Please design the nut for a car jack's lead screw. The screw is Tr 12 × 2, left-handed, and pulls 14.8 kN at worst.

The nut sits between two steel ears, 38 mm apart inside and 3 mm thick, and must rock there as the screw changes angle. Each ear has a 20.5 mm hole with a notch to one side, reaching 15.5 mm from the hole's centre and narrowing from 19.4 mm wide there to 16.7 mm at its end, with 5 mm corner radii. The nut goes in sideways through one ear, with nothing added afterwards to hold it, and its working position is about half a turn away from the notch. A folding crank passes outside, so stay within 30 mm of the middle on each side. At full height a 17 mm stop ring on the screw pushes against the nut on the side facing the load. Grease once; 200,000 a year.

Two 20 mm trunnions rock in the ears' holes. They reach 27.5 mm from the middle, so they pass right through both ears. Bearing pressure is 7,400 / (20 × 3) = 123 MPa.

A body only as deep as the trunnions would give 20 mm of thread. I add a nose, 18.4 mm wide at the axis, 15.8 mm at its tip and reaching 15 mm from the axis, which makes 25 mm, or about 11 full turns. Flank pressure is then near 43 MPa. The nose fits the ears' notches with 0.5 mm to spare. Turned half round, it no longer lines up with them, so it keeps the nut between the ears. It also gives the stop ring a face to meet.

The body is 37.4 mm long, with 0.3 mm of play at each ear.

The blank is drop-forged C45. Pins, shoulders and outline are milled, because a lathe cannot reach beside the nose; a 7 mm round joins nose and body. It is threaded, then quenched and tempered to 32 HRC.

The part in CadQuery (millimetres):

```python
"""Nut. A trunnion; its nose lengthens the thread, and keeps it between the ears."""

from math import radians, tan
import cadquery as cq

FORGE_DRAFT = 5
SCREW_D = 12
PITCH = 2
FLANK = 15
NUT_PIN_D, NUT_PIN_END = 20, 27.5
NUT_BLEND = 7  # the cutter's round between body and nose
NUT_HALF, NUT_NOSE, NUT_NOSE_W, NUT_NOSE_R, NUT_BORE, NUT_ROOT_D, BACKLASH = 18.7, 15, 18.4, 4.5, 10.2, 12.5, 0.2
NUT_ROOT_W = PITCH / 2 + BACKLASH - (NUT_ROOT_D - SCREW_D + PITCH / 2) * tan(radians(FLANK))


def both_sides(corners):
    return corners + [(x, -y) for x, y in reversed(corners)]


def drafted(half, low, high):
    """A section of a forging, widest at its parting line."""
    slope = tan(radians(FORGE_DRAFT))
    right = [(half + low * slope, low), (half, 0), (half - high * slope, high)]
    return right + [(-x, y) for x, y in reversed(right)]


def groove(floor_d, floor_w, mouth_d, z, turns):
    """Turns of a left-hand trapezoidal groove, whose middle crosses +x at z."""
    mouth_w = floor_w + abs(mouth_d - floor_d) * tan(radians(FLANK))
    helix = cq.Wire.makeHelix(PITCH, PITCH, SCREW_D / 2, lefthand=True)
    turn = (
        cq.Workplane("XZ")
        .polyline(both_sides([(floor_d / 2, floor_w / 2), (mouth_d / 2, mouth_w / 2)]))
        .close()
        .sweep(helix, isFrenet=True, clean=False)
        .solids()
        .val()
    )
    return cq.Workplane().newObject([turn.moved(cq.Location((0, 0, z + k * PITCH))) for k in range(turns)])


NUT_END = cq.Plane(origin=(0, 0, 0), xDir=(0, 0, -1), normal=(1, 0, 0))


def nut_section(half):
    """The nut's outline seen along its pins, extruded by half to each side, nose toward -Z. All of it passes through an ear's keyhole."""
    end = NUT_NOSE_W / 2 - NUT_NOSE * tan(radians(FORGE_DRAFT))
    nose = (
        cq.Workplane(NUT_END)
        .workplane(offset=-half)
        .polyline(both_sides([(0, NUT_NOSE_W / 2), (NUT_NOSE, end)]))
        .close()
        .extrude(2 * half)
        .edges("|X and <Z")
        .fillet(NUT_NOSE_R)
    )
    return (
        cq.Workplane(NUT_END)
        .workplane(offset=-half)
        .circle(NUT_PIN_D / 2)
        .extrude(2 * half)
        .union(nose)
        .edges("|X")
        .edges(">Z")
        .fillet(NUT_BLEND)
    )


def nut_body():
    """Pins, shoulders and outline are milled; only the pins' ends stay as forged."""
    pins = cq.Workplane(NUT_END).workplane(offset=-NUT_PIN_END).circle(NUT_PIN_D / 2).extrude(2 * NUT_PIN_END)
    forging = (
        cq.Workplane("XZ", origin=(0, NUT_PIN_D, 0))
        .polyline(drafted(NUT_PIN_END, -NUT_PIN_D, NUT_PIN_D))
        .close()
        .extrude(2 * NUT_PIN_D)
    )
    return nut_section(NUT_HALF).union(pins).intersect(forging)


bore = cq.Workplane("XY", origin=(0, 0, -2 * NUT_PIN_D)).circle(NUT_BORE / 2).extrude(4 * NUT_PIN_D)
thread = groove(NUT_ROOT_D, NUT_ROOT_W, NUT_BORE - 0.4, -NUT_NOSE - PITCH, (NUT_NOSE + NUT_PIN_D // 2) // PITCH + 2)

result = nut_body().cut(bore).cut(thread)
```
